Two small upright spindles in a toy's speed regulator need an upper bearing, and the rocker on one of them needs something to stop against.

Datum: top of the base plate, on the rocker's spindle; x toward the star wheel's spindle at x = 9.2.
- Base plate: 0.5 mm thick, with two slots, 0.5 × 3.1 mm, centred at (−3.3, ±7), long side along x.
- Spindles: 1.6 mm upper journals that begin at z = 4.15 and end at 5.5. They need about 0.25 mm of end play.
- The rocker's arms, z = 1.7 to 2.7, must stop when their backs reach x = −0.8 at 4 to 8 mm from the centre line. Its 2 mm stem passes back along the centre line.
- Star wheel: radius 6.8 mm, up to z = 2.4.
- Shell above: keep under z = 5.5.
- Some 70 light blows a second. 100,000 a year.

Bearing and stops can share one bracket: a top plate on two legs, pierced, bent and blanked from 0.4 mm DC01 in a progressive die, then tinned.

The plate's underside is at 4.4 mm, which gives the 0.25 mm of end play; its top at 4.8 mm stays clear of the shell. Both holes are 1.7 mm and are pierced in the same die, so the spindles' spacing repeats. From the legs the plate narrows toward the star wheel, as only one small journal is out there.

The legs stand in the slots at y = ±7 and are 5 mm wide, so their front edges fall at x = −0.8, just where the rocker has to stop. It strikes them edge-on, in their stiff direction, and its stem swings between them. Tabs 3 mm wide go through the base plate and fold inward, without screws.

The model, in build123d:

```python
"""Cock: the bracket over the regulator, with its tabs folded. The brief's datum lies at x = 14.3, y = 0, z = 23.6 here."""

from math import radians
from build123d import *

PLATE = 0.5  # the base plate's thickness
TAB_W = 3.0  # every folded tab
TAB_POINT = 0.6  # off both corners of a tab that has to find a slot
FOLD_R = 0.15  # inside a tab that is folded square
RUN_PLAY = 0.1  # journals in their punched holes
TOOTH_T = 0.6
TOOTH_Z = 16.6  # from here the motor's heights add up to BRIDGE_TOP, the top of the base plate
BARREL_Z = TOOTH_Z + TOOTH_T
BARREL_H = 4.4
EAR_L = 1.5
WHEEL_Z = BARREL_Z + BARREL_H
BEND_R = 0.5
BRIDGE_Z = WHEEL_Z + 1.5
BRIDGE_TOP = BRIDGE_Z + PLATE
LEG_W = 5.0
MODULE = 0.5
WHEEL_TEETH = 84
PINION_TEETH = 10
STAR_AT = MODULE * (WHEEL_TEETH + PINION_TEETH) / 2
ANCHOR_AT = STAR_AT - 9.2
JOURNAL_D = 1.6
COCK_T = 0.4
COCK_Z = BRIDGE_TOP + 4.4
COCK_AT = 11.0
COCK_Y = 7.0


def flanks(start, heading, steps, t):
    """Both sides of a strip, as the points of each straight (a length) and bend (angle, radius of its middle)."""
    at, way, sides = Vector(*start), Vector(1, 0).rotate(Axis.Z, heading), ([], [])
    for step in steps:
        left = Vector(-way.Y, way.X)
        if isinstance(step, tuple):
            angle, radius = step
            centre = at + left * (radius if angle > 0 else -radius)
            spots = [(centre + (at - centre).rotate(Axis.Z, angle * f), left.rotate(Axis.Z, angle * f)) for f in (0, 0.5, 1)]
            way = way.rotate(Axis.Z, angle)
        else:
            spots = [(at, left), (at + way * step, left)]
        at = spots[-1][0]
        for side, off in zip(sides, (t / 2, -t / 2)):
            side.append([p + n * off for p, n in spots])
    return sides


def run(points):
    return Edge.make_line(*points) if len(points) == 2 else Edge.make_three_point_arc(*points)


def band(start, heading, steps, t):
    """The section of a bent strip."""
    left, right = flanks(start, heading, steps, t)
    face = Face(Wire([run(p) for p in (*left, [left[-1][-1], right[-1][-1]], *right[::-1], [right[0][0], left[0][0]])]))
    return face if face.normal_at().Z > 0 else -face


def length(steps):
    return sum(radians(abs(s[0])) * s[1] if isinstance(s, tuple) else s for s in steps)


def tab(root, way, bend_to, steps, t, folded, point=0):
    """A tab that leaves root along way. Until it is folded it is straight, and as long as its middle line."""
    plane = Plane(root, x_dir=way, z_dir=Vector(way).cross(Vector(bend_to)))
    steps = steps if folded else [length(steps)]
    strip = Solid.extrude(plane.offset(-TAB_W / 2) * band((0, 0), 0, steps, t), plane.z_dir * TAB_W)
    tip = plane.from_local_coords(flanks((0, 0), 0, steps, 0)[0][-1][-1])
    return strip.chamfer(point, None, [strip.edges().sort_by_distance(tip + plane.z_dir * s * TAB_W)[0] for s in (1, -1)]) if point else strip


def rounded(corners):
    """A face through corners (x, y, radius)."""
    face = Face(Wire.make_polygon([c[:2] for c in corners]))
    for x, y, radius in corners:
        if radius:
            face = face.fillet_2d(radius, [face.vertices().sort_by_distance((x, y, 0))[0]])
    return face if face.normal_at().Z > 0 else -face


def both_sides(half):
    return [*half, *((p[0], -p[1], *p[2:]) for p in half[::-1] if p[1])]


def tab_steps(through, t, lap):
    """A tab t thick passes a sheet and is folded square under it."""
    return [through - FOLD_R, (90, FOLD_R + t / 2), lap]


def cock_feet():
    """Where the cock's legs stand, with x along the regulator, and the way their tabs are folded."""
    return [(Vector(COCK_AT, s * COCK_Y), Vector(0, -s)) for s in (1, -1)]


def cock_top():
    """The cock as far as it stays flat."""
    half, reach = LEG_W / 2, COCK_Y - BEND_R - COCK_T / 2
    with BuildSketch() as face:
        add(rounded(both_sides([(COCK_AT - half, reach, 0), (COCK_AT + half, reach, 0), (COCK_AT + half, half + 1, 1), (STAR_AT + half, half - 0.3, 2)])))
        with Locations((STAR_AT, 0), (ANCHOR_AT, 0)):
            Circle((JOURNAL_D + RUN_PLAY) / 2, mode=Mode.SUBTRACT)
    return face.sketch


COCK_TABS = [tab_steps(PLATE, COCK_T, EAR_L)] * 2
folded = True
top = cock_top()
z = COCK_Z
t = COCK_T
floor = BRIDGE_TOP
feet = cock_feet()
tabs = COCK_TABS
folded = folded

knee = BEND_R + t / 2
with BuildPart() as part:
    with BuildSketch(Plane.XY.offset(z)):
        add(top)
    extrude(amount=t)
    for (at, inward), steps in zip(feet, tabs):
        side = Plane(at, x_dir=-inward, z_dir=inward.cross(Vector(0, 0, -1)))
        extrude(side * band((-knee, z + t / 2), 0, [(-90, knee), z - BEND_R - floor], t), amount=LEG_W / 2, both=True)
        add(tab(at + Vector(0, 0, floor), (0, 0, -1), inward, steps, t, folded, TAB_POINT))

result = part.part
```
